Hot air from a diesel's turbocharger, at up to 2 bar, has to reach the charge-air cooler. The pipe starts at the cut end of a stainless elbow, 75 mm outside with a 2 mm wall, to which it is welded. From that point, with x outward, y toward the cooler and z up, the elbow's axis runs on in the direction (0.660, 0.559, -0.502). The pipe's other end lies at (102, 651, -77) and points along y. There a hose of 75 mm bore grips its last 35 mm, behind a bead: a separate ring of 2 mm stainless wire, welded round the pipe 3.5 mm from its end. Keep within x = 200, for the door's lining, and above z = -150, for the fan's shroud. The engine shakes it all its life. We build 1,000 a year.

Both end directions are given, and their lines meet 154 mm from the elbow, so one bend of 56 degrees is enough. I use 75 × 2 mm tube in 304 stainless, the same as the elbow. The joint is then flush and welds like to like, and no rust flakes can reach the engine.

Pressure hardly matters to the wall: 0.2 × 71 / (2 × 2) = 3.6 MPa. The wall is there for the weld and the bend. At the hose pressure does matter: it pushes pipe and hose apart with 0.2 × π × 75² / 4 = 880 N. The pipe drawn here has a plain end, so the bead ring must be welded on before the hose is fitted.

The bend has a radius of 150 mm on its centre line, twice the diameter, and is made over a mandrel to stay round. Its outer wall thins to about 1.6 mm. This radius leaves 74 mm straight before the bend, about one diameter for the bender's clamp, and 485 mm after it, ample for the hose. The pipe's side reaches x = 139 and its underside z = -115.

The part in CadQuery (millimetres):

```python
"""Hot charge pipe."""

import math
import cadquery as cq

SHAFT_Z, COUPLING_Y = 500, 1340
TURBO_X = 190
COMPRESSOR_Y = 445
NECK_TOP = 850
COOLER_Y = 2570
NECK_END = -55
CHARGE_D = 75
PIPE_WALL = 2
CHARGE_X = 361
CHARGE_Z = 1420
BEND_R = 150
Y = cq.Vector(0, 1, 0)
Z = cq.Vector(0, 0, 1)


def toward(a, b, length):
    return a + (b - a).normalized() * length


NECK_Y = COOLER_Y + NECK_END
COMPRESSOR_NECK = cq.Vector(TURBO_X, COUPLING_Y + COMPRESSOR_Y, SHAFT_Z + NECK_TOP)
APEX, KNEE = COMPRESSOR_NECK + Z * 200, cq.Vector(CHARGE_X, 1930, CHARGE_Z)
ELBOW_WELD = toward(APEX, KNEE, 105)

# The pipe's own origin is its first point, at the elbow weld
start = cq.Vector(0, 0, 0)
knee = KNEE - ELBOW_WELD
end = cq.Vector(CHARGE_X, NECK_Y - 20, CHARGE_Z) - ELBOW_WELD

# Straight runs joined by a bend
way = knee.normalized()
setback = BEND_R * math.tan(way.getAngle(Y) / 2)
bend_start = toward(knee, start, setback)
bend_end = toward(knee, end, setback)
path = cq.Wire.assembleEdges(
    [
        cq.Edge.makeLine(start, bend_start),
        cq.Edge.makeTangentArc(bend_start, way, bend_end),
        cq.Edge.makeLine(bend_end, end),
    ]
)

result = (
    cq.Workplane(cq.Plane(origin=start, normal=way))
    .circle(CHARGE_D / 2)
    .circle(CHARGE_D / 2 - PIPE_WALL)
    .sweep(path)
)
```
